- Front housing of a table-top colour television; carries the whole set, also with the rear cover off. 60,000 a year.
- Millimetres: x from centre, y back from the fascia face, z up from the table.
- Picture tube, 39.5 kg: band 599 x 461, y 20 to 75, centre z 327; glass at y 3.2; lug holes x ±310, z 92 and 562, seats y 40; picture 544 x 408.
- Rear cover: joint y 58, 732 wide, z 26 to 588; screws x ±353, z 80, 135, 190, 460, 510, and x ±120, z 573.
- Chassis: webs 2.4 thick at x ±151.5 slide in to y 206; toes low on them reach out to x ±157.7; claws 10 wide catch at x ±150, y 170.
- Fascia plates and door: x ±360.5, z 30 to 63, 9 deep.
- Button stem: 7 across, x 239, z 46.5.
- Boards: y 22 and y 55.
- Behind plates and door: six keys x -185 to -115, three phono sockets x -238 to -208 and a headphone socket x -254, all z 43; eight lamps x 109 to 175 and sensors x 194, z 47; door latch x -203, z 56.
- Speaker ducts: mouths x 313 to 355, z 247 to 407, y 8; speakers' screws x ±330, z 219 and 435, seats y 26.
- Grilles: 36 x 505 x 0.8, beside the screen.
- Encloses 32 kV.

The tube's 387 N decides the inside. Its band lies on two ribs at x ±268, the last of its flat underside before the corners. The ribs stand on hollow keels 18 mm wide, whose skids rest on the table back to y 175, so the cabinet stands without its cover.

I injection mould it in flame-retardant ABS, because of the 32 kV, and paint it. The wall is 3.5 mm with 1 degree of draft. The tool pulls front to back, with a slide under the floor for keels, rails and feet. The walls of each grille recess open by 14 degrees, because the bezel slopes by 10.6: square to it, the inner long wall would undercut that pull by 0.15 mm and the slanting top by 0.02 mm. This leaves a gap of 0.5 mm beside the grille at its face.

The lug bosses are 12 mm across for 6 mm screws, each tied to the walls by a cross of thin ribs. Guides about 1 mm off the band, with sloped ends, lead the tube in. The screen opening narrows to 552 x 412 mm, which hides none of the picture.

The floor runs on to y 340 with two slotted rails for the chassis. Their blind ends stop its webs. The slots' mouths are 24 mm wide at y 340, because the chassis' toes reach x ±157.7 and must pass each rail's rear wall. The opening there ends at x ±158.5 and clears them by 0.8 mm; with an 18 mm mouth it would end at x ±156.7, 1 mm short, and the chassis would not go in. A 3 mm deep rebate takes the cover's lip.

CAD program (build123d, mm):

```python
"""Front cabinet."""

from functools import cache
from math import radians, tan
from build123d import *

WIDTH, HEIGHT, BODY_Z, CORNER = 732, 588, 26, 6
SEAM = 58
WALL, DRAFT, PILOT = 3.5, 1, 0.82  # pilot holes as a share of the screw
BEZEL_Y, BEZEL_X, BEZEL_Z, BEZEL_TOP = -14, 301, 70, 575  # the flat round the screen
BEVEL_Y, BEVEL_X, BEVEL_TOP = -3, 359.5, 583  # the foot of its bevels
SCREEN_W, SCREEN_H, SCREEN_Z, SCREEN_Y, WELL_TAPER = 558, 418, 327, 2, 10
GRILLE_IN, GRILLE_OUT, GRILLE_Z, GRILLE_TOPS, GRILLE_T = 320, 355, 73, (573, 578), 0.8
PLINTH_X, PLINTH_Z, TOE_R, COVE_R, COVE_Z = 295, 6, 3, 11, 23.5
FLOOR_SLOPE, TONGUE_X, TONGUE_END, HAT_WALL = 0.6, 190, 340, 3  # the floor runs on under the chassis
KEEL_X, KEEL_W, KEEL_TOP, KEEL_END, REST_X = 274, 18, 65, 175, 268
TONGUE = [(SEAM, KEEL_X + 11), (KEEL_END + 4, KEEL_X + 9), (KEEL_END + 50, TONGUE_X), (TONGUE_END, TONGUE_X - 2)]  # y, half width
RAIL_X = 150
RAIL_W = 36
RAIL_H = 20
RAIL_SLOT = 6
CLAW_Y = 170
FRONT_FEET = [(-95, 318), (95, 318)]
GUIDE_Y, GUIDE_Z = 54, 162  # ribs that lead the tube in
LUG_Y = 40
TUBE_SCREWS = [(x, SCREEN_Z + z) for x in (-310, 310) for z in (-235, 235)]
BOSS_END = 26
SIDE_SCREWS = [(x, z) for x in (-353, 353) for z in (80, 135, 190, 460, 510)]
TOP_SCREWS = [(-120, 573), (120, 573)]
FASCIA_Z, FASCIA_H, FASCIA_X, GAP, SKIN = 46.5, 33, 360.5, 0.3, 2
CHANNEL_Y, CHANNEL_BACK = 9, 12
LEFT_PLATE, DOOR, CENTRE_PLATE, RIGHT_PLATE = (-FASCIA_X, -303), (-303, -97), (-97, 77), (77, FASCIA_X)
HOOKS = {LEFT_PLATE: (-342, -320), CENTRE_PLATE: (-80, -10, 60), RIGHT_PLATE: (88, 214, 296, 342)}
HOOK_Z = 12.5
HOOK_W = 6
PIVOT_Y = 4.4
PIVOT_Z = 34.7
PIVOT_D = 4.4
LATCH_X = -203
LATCH_Z = 56
PANEL_X = 154
LAMPS, LAMP_W, LAMP_H, LAMP_UP = [-45 + 9.4 * k for k in range(8)], 5, 3.5, 0.5  # from the panel's middle
SENSOR_X, SENSOR_W, SENSOR_H = 40, 21, 8
BUTTON_X = 239
STEM_D = 7
STEM_END = 30
KEYS = [-185 + 14 * k for k in range(6)]
KEY_Z = 43
PHONO_PITCH = 15
FRONT_JACKS_X = -223
PHONES_X = -254
TUBE_W = 596
TUBE_H = 458
BAND_T = 1.5
BAFFLE_X = 313
BAFFLE_T = 3
EAR_X = 17
EAR_Z = 108
EAR_SCREWS = [(s * (BAFFLE_X + EAR_X), SCREEN_Z + z) for s in (-1, 1) for z in (-EAR_Z, EAR_Z)]
MOUTH_W = 42
MOUTH_Z = 80
COLLAR_Y = 6
SHELL = 2.5
WEB_FRONT = 206
CONTROL_Y = 22
CONTROL_SCREWS = [(-255, 62), (-223, 62), (KEYS[0] + 7, 62), (KEYS[-1] - 7, 62), (-40, 38), (40, 62), (110, 62), (204, 62), (-195, 36.5), (-105, 36.5)]
SWITCH_Y = 55
SWITCH_SCREWS = [(223, 58), (255, 58), (223, 39)]


def rise(run, angle):
    return run * tan(radians(angle))


def across(y):
    """The upright plane at y: sketches are in x and z, and extrude to the front."""
    return Plane.XZ.offset(-y)


def floor_z(y):
    return PLINTH_Z - rise(y - SEAM, FLOOR_SLOPE)


def oblong(x0, x1, y0, y1, r=0, mode=Mode.ADD):
    """A rectangle between these limits, added to the open sketch."""
    with Locations(((x0 + x1) / 2, (y0 + y1) / 2)):
        return RectangleRounded(x1 - x0, y1 - y0, r, mode=mode) if r else Rectangle(x1 - x0, y1 - y0, mode=mode)


def pegs(plane, places, d, length, taper=0.5):
    """Drafted round bosses or core pins, d across at the plane."""
    with BuildPart() as row:
        with BuildSketch(plane):
            with Locations(*places):
                Circle(d / 2)
        extrude(amount=length, taper=taper)
    return row.part


def foot(place, height):
    """A ring foot that rises from the table into a floor."""
    return pegs(Plane.XY, [place], 24, height, -2) - pegs(Plane.XY, [place], 19.5, height, 2)


FLOOR = Plane((0, 0, floor_z(0)), (1, 0, 0), (0, rise(1, FLOOR_SLOPE), 1))
BEVEL = Plane((BEZEL_X, BEZEL_Y, 0), (BEVEL_X - BEZEL_X, BEVEL_Y - BEZEL_Y, 0), (BEVEL_Y - BEZEL_Y, BEZEL_X - BEVEL_X, 0))


def cove(inset):
    """What the plinth's coved toe leaves free."""
    with BuildPart() as hollow:
        with BuildSketch(Plane.YZ):
            oblong(-40, CHANNEL_Y + inset, COVE_Z - COVE_R - inset, 80, COVE_R + inset)
        extrude(amount=WIDTH, both=True)
    return hollow.part


def cabinet_form(inset):
    """The cabinet as a solid block; with an inset, the room in it."""
    with BuildPart() as form:
        for y in (2 * inset, SEAM):  # plinth
            with BuildSketch(across(y)):
                half = PLINTH_X - inset - rise(SEAM - y, DRAFT)
                oblong(-half, half, floor_z(y) + inset, 40)
        loft()
        if not inset:
            fillet(form.edges().group_by(Axis.Y)[0].filter_by(Axis.Z), TOE_R)
        add(cove(min(inset, CHANNEL_BACK - CHANNEL_Y)), mode=Mode.SUBTRACT)
        with BuildSketch(across(SEAM)):
            oblong(inset - WIDTH / 2, WIDTH / 2 - inset, BODY_Z + inset, HEIGHT - inset, CORNER - inset)
        extrude(amount=SEAM - inset, taper=DRAFT)
        with BuildSketch(across(BEVEL_Y + inset)) as base:  # bezel
            oblong(inset - BEVEL_X, BEVEL_X - inset, BEZEL_Z + inset, BEVEL_TOP - inset / 2)
        extrude(amount=BEVEL_Y, taper=-3)
        add(base.sketch)
        with BuildSketch(across(BEZEL_Y + inset)):
            oblong(-BEZEL_X, BEZEL_X, BEZEL_Z + inset + 0.4, BEZEL_TOP - inset / 2)
        loft()
    return form.part


@cache
def cabinet_room():
    with BuildPart() as room:
        add(cabinet_form(WALL))
        with BuildSketch(across(BEZEL_Y)):  # wall of the screen's well
            with Locations((0, SCREEN_Z)):
                Rectangle(SCREEN_W + 2 * WALL, SCREEN_H + 2 * WALL)
        extrude(amount=BEZEL_Y - SCREEN_Y, taper=WELL_TAPER, mode=Mode.SUBTRACT)
        with BuildSketch(across(0)):  # back of the fascia's channel
            oblong(-WIDTH, WIDTH, BODY_Z, FASCIA_Z + FASCIA_H / 2 + WALL)
        extrude(amount=-CHANNEL_BACK, taper=DRAFT, mode=Mode.SUBTRACT)
    return room.part


def rails(inset):
    """Two hat sections in the floor, on which the chassis slides."""
    front, back = 2 + inset, TONGUE_END - 4 - inset
    with BuildPart() as hats:
        with BuildSketch(FLOOR.offset(-1 if inset else 1)):
            with Locations((-RAIL_X, 0), (RAIL_X, 0)):
                half = RAIL_W / 2 - inset
                Polygon((-half, front), (half, front), (half - 3.5, back), (3.5 - half, back), align=None)
        extrude(amount=RAIL_H - inset + (1 if inset else -1), taper=5)
        add(cove(1.5 + 0.6 * inset), mode=Mode.SUBTRACT)
    return hats.part


def rail_openings():
    """In each rail a window for the chassis' claw, and a slot for its web, with a mouth flared to let in the web's toes and a blind end that stops it."""
    stop, flare, half = WEB_FRONT - 0.2, TONGUE_END - 22, RAIL_SLOT / 2
    with BuildPart() as openings:
        with BuildSketch(FLOOR.offset(RAIL_H + 1)):
            with Locations((-RAIL_X, 0), (RAIL_X, 0)):
                Polygon((-half, stop), (half, stop), (half, flare), (12, TONGUE_END), (-12, TONGUE_END), (-half, flare), align=None)
            with Locations((-RAIL_X, CLAW_Y), (RAIL_X, CLAW_Y)):
                Rectangle(11, 9.6)
        extrude(amount=-13)
    return openings.part


def keels(inset):
    """Two tall hat sections in the floor, which reach back past the tube's centre of mass."""
    front, back, half = 2 + inset, KEEL_END - inset, KEEL_W / 2 - inset
    with BuildPart() as hats:
        with BuildSketch(FLOOR.offset(-10 if inset else 1)):
            with Locations((-KEEL_X, 0), (KEEL_X, 0)):
                Polygon((-half, front), (half, front), (half - 1.6, back), (1.6 - half, back), align=None)
        extrude(amount=KEEL_TOP + 10, taper=DRAFT)
        with BuildSketch(Plane.YZ):
            Polygon((-10, -20), (KEEL_END + 10, -20), (KEEL_END + 10, 12), (85, KEEL_TOP - 1), (-10, KEEL_TOP), align=None)
            offset(amount=-inset, kind=Kind.INTERSECTION)
        extrude(amount=WIDTH, both=True, mode=Mode.INTERSECT)
        add(cove(1.5 + 0.6 * inset).rotate(Axis((0, 0, COVE_Z), (1, 0, 0)), -DRAFT), mode=Mode.SUBTRACT)
    return hats.part


def tube_rests():
    """On each keel a rib that bears the tube's band, with a ramp at its rear end; under it, a skid that stands on the table."""
    seat = SCREEN_Z - TUBE_H / 2 - BAND_T
    with BuildPart() as rests:
        with BuildSketch(across(80)):
            oblong(REST_X - 1, REST_X + 1, KEEL_TOP - 10, seat + 10)
        extrude(amount=80 - BEZEL_Y, taper=-0.5)
        with BuildSketch(Plane.YZ):
            Polygon((BEZEL_Y + 2, seat + 0.28), (BEZEL_Y + 2, BEZEL_Z + 2), (2, BEZEL_Z + 2), (2, KEEL_TOP - 1), (79, KEEL_TOP - 2), (79, seat - 8), (66, seat - 0.4), align=None)
        extrude(amount=WIDTH, mode=Mode.INTERSECT)
        with BuildSketch():
            with Locations((KEEL_X, 0)):
                half = KEEL_W / 2
                Polygon((-half, 14), (half, 14), (half - 1.4, KEEL_END), (1.4 - half, KEEL_END), align=None)
        extrude(amount=PLINTH_Z + 1, taper=-DRAFT)
        mirror(about=Plane.YZ)
    return rests.part


def channel_cores():
    """From the front: the bore that guides the button's stem, and the hollows in the roots of the switch board's bosses."""
    return pegs(across(CHANNEL_Y), [(BUTTON_X, FASCIA_Z)], STEM_D + 0.2, CHANNEL_Y - STEM_END + 1) + pegs(across(CHANNEL_Y), SWITCH_SCREWS, 3, -17)


def toe_groove(grow=0):
    """Cores the plinth's toe out from below."""
    with BuildPart() as groove:
        with BuildSketch(FLOOR):
            oblong(4 - PLINTH_X - grow, PLINTH_X - 4 + grow, 2 - grow, 5 + grow)
        extrude(amount=3.2 + grow, taper=3)
    return groove.part


def grille_outline(sides=0, ends=0):
    """The grille's edge on the right bevel, with room round it."""
    x0, x1 = ((x - BEZEL_X) / BEVEL.x_dir.X for x in (GRILLE_IN, GRILLE_OUT))
    return [(x0 - sides, GRILLE_Z - ends), (x1 + sides, GRILLE_Z - ends), (x1 + sides, GRILLE_TOPS[1] + ends), (x0 - sides, GRILLE_TOPS[0] + ends)]


with BuildPart() as fittings:  # bosses and ribs inside
    band_x, band_z = TUBE_W / 2 + BAND_T, TUBE_H / 2 + BAND_T
    with BuildSketch(across(GUIDE_Y)):  # guides beside and above the tube
        for z in (SCREEN_Z - GUIDE_Z, SCREEN_Z + GUIDE_Z):
            oblong(band_x + 1, WIDTH / 2, z - 0.7, z + 0.7)
        oblong(REST_X - 0.7, REST_X + 0.7, SCREEN_Z + band_z + 1, HEIGHT)
    extrude(amount=GUIDE_Y - BEZEL_Y, taper=-0.5)
    with BuildSketch(across(GUIDE_Y)):
        with Locations((0, SCREEN_Z)):
            Rectangle(2 * band_x + 16, 2 * band_z + 16)
    extrude(amount=15, taper=30, mode=Mode.SUBTRACT)
    with BuildSketch(across(LUG_Y - 2)):  # a cross of ribs from each tube boss to the walls, the rest and the guides
        for (x, z), ends in zip(TUBE_SCREWS[2:], ((BODY_Z, SCREEN_Z - GUIDE_Z), (SCREEN_Z + GUIDE_Z, HEIGHT))):
            oblong(REST_X, WIDTH / 2, z - 0.9, z + 0.9)
            oblong(x - 0.9, x + 0.9, *ends)
    extrude(amount=LUG_Y - 2 - BEZEL_Y, taper=-0.5)
    for inset, mode in ((0.5, Mode.ADD), (SHELL, Mode.SUBTRACT)):  # collar for the speaker duct's mouth
        with BuildSketch(across(COLLAR_Y)):
            oblong(BAFFLE_X - BAFFLE_T + inset, BAFFLE_X + MOUTH_W - inset, SCREEN_Z - MOUTH_Z + inset, SCREEN_Z + MOUTH_Z - inset)
        extrude(amount=COLLAR_Y - BEZEL_Y, taper=-0.5 if mode == Mode.ADD else 0.5, mode=mode)
    mirror(about=Plane.YZ)
    add(pegs(across(STEM_END - 1), [(BUTTON_X, FASCIA_Z)], STEM_D + 3.6, STEM_END - CHANNEL_Y, -0.5))  # sleeve for the button's stem
    with BuildSketch(across(BOSS_END - 2)):
        with Locations(*[(x * 1.02, z) for x, z in SIDE_SCREWS]):
            Rectangle(12, 1.6)
        with Locations(*[(x, z + 8) for x, z in TOP_SCREWS]):
            Rectangle(1.6, 14)
    extrude(amount=44, taper=-0.5)
    for y, places, screw in ((LUG_Y, TUBE_SCREWS, 6), (BOSS_END, SIDE_SCREWS + TOP_SCREWS + EAR_SCREWS, 4), (CONTROL_Y, CONTROL_SCREWS, 3), (SWITCH_Y, SWITCH_SCREWS, 3)):
        add(pegs(across(y), places, 2 * screw, y - BEZEL_Y, -0.5))
        add(pegs(across(y), places, PILOT * screw, 9 * screw), mode=Mode.SUBTRACT)
with BuildPart() as sound:  # recess for the grille, and windows behind it
    with BuildSketch(BEVEL.offset(-GRILLE_T)):
        Polygon(*grille_outline(GAP, 0.8), align=None)
    extrude(amount=2 * GRILLE_T, taper=-14)  # more than the bevel's slope, so that no wall undercuts the pull
    with BuildSketch(across(BEZEL_Y)):
        with Locations((337.25, SCREEN_Z)), GridLocations(0, 52, 1, 3):
            Rectangle(29.5, 49)
        with Locations((335, SCREEN_Z - GUIDE_Z), (335, SCREEN_Z + GUIDE_Z)), GridLocations(0, 48, 1, 2):
            Rectangle(24, 34)
    extrude(amount=BEZEL_Y - WALL, taper=DRAFT)
    mirror(about=Plane.YZ)
with BuildPart() as cabinet:
    add(cabinet_form(0))
    add(cabinet_room() - fittings.part, mode=Mode.SUBTRACT)
    with BuildSketch(across(BEZEL_Y)):
        with Locations((0, SCREEN_Z)):
            Rectangle(SCREEN_W, SCREEN_H)
    extrude(amount=BEZEL_Y - SCREEN_Y - 1, taper=WELL_TAPER, mode=Mode.SUBTRACT)
    add(sound.part, mode=Mode.SUBTRACT)
    with BuildSketch(across(SEAM)):  # rebate for the cover's lip
        oblong(2 - WIDTH / 2, WIDTH / 2 - 2, BODY_Z + 2, HEIGHT - 2, CORNER - 2)
    extrude(amount=3, taper=DRAFT, mode=Mode.SUBTRACT)

    for y, half in TONGUE:
        with BuildSketch(across(y)):
            oblong(-half, half, floor_z(y), floor_z(y) + WALL)
    loft(ruled=True)
    add([rails(0), keels(0), tube_rests()])
    add(rails(HAT_WALL) + keels(HAT_WALL) + toe_groove() + rail_openings(), mode=Mode.SUBTRACT)
    add([foot((x, y), floor_z(y) + 1) for x, y in FRONT_FEET])

    with BuildSketch(across(0)):
        with Locations((0, FASCIA_Z)):
            Rectangle(2 * FASCIA_X, FASCIA_H)
    extrude(amount=-CHANNEL_Y, taper=DRAFT, mode=Mode.SUBTRACT)
    saddles = [(x, PIVOT_Z + 1.5) for x in (DOOR[0] - 2, DOOR[1] + 2)]
    with BuildSketch(across(SKIN + 0.1)):  # the door's pivots lie in these, under the plates
        with Locations(*saddles):
            Rectangle(3.4, 13.4)
    extrude(amount=SKIN - CHANNEL_Y - 1, taper=-0.5)
    with BuildSketch(Plane.YZ):
        with Locations((0, PIVOT_Z)):
            SlotOverall(2 * PIVOT_Y + PIVOT_D + GAP, PIVOT_D + GAP)
    extrude(amount=DOOR[0] - 6, mode=Mode.SUBTRACT)
    with BuildSketch(across(CHANNEL_Y)):  # openings in the channel's floor
        with Locations(*[(x, FASCIA_Z + s * (HOOK_Z - 1.2)) for row in HOOKS.values() for x in row for s in (-1, 1)]):
            Rectangle(HOOK_W + 0.6, 2.5)
        with Locations(*[(x, KEY_Z) for x in KEYS]):
            SlotOverall(10, 4.6)
        with Locations(*[(PANEL_X + x, FASCIA_Z + LAMP_UP) for x in LAMPS]):
            Rectangle(LAMP_W + 2 * GAP, LAMP_H + 2 * GAP)
        with Locations((PANEL_X + SENSOR_X, FASCIA_Z + LAMP_UP)):
            Rectangle(SENSOR_W, SENSOR_H + 2)
        with Locations((LATCH_X, LATCH_Z)):
            Rectangle(10.2, 8.2)
        with Locations((PHONES_X, KEY_Z), *[(FRONT_JACKS_X + k * PHONO_PITCH, KEY_Z) for k in (-1, 0, 1)]):
            Circle(5.75)
    extrude(amount=CHANNEL_Y - CHANNEL_BACK, mode=Mode.SUBTRACT)
    add(channel_cores(), mode=Mode.SUBTRACT)

result = cabinet.part
```
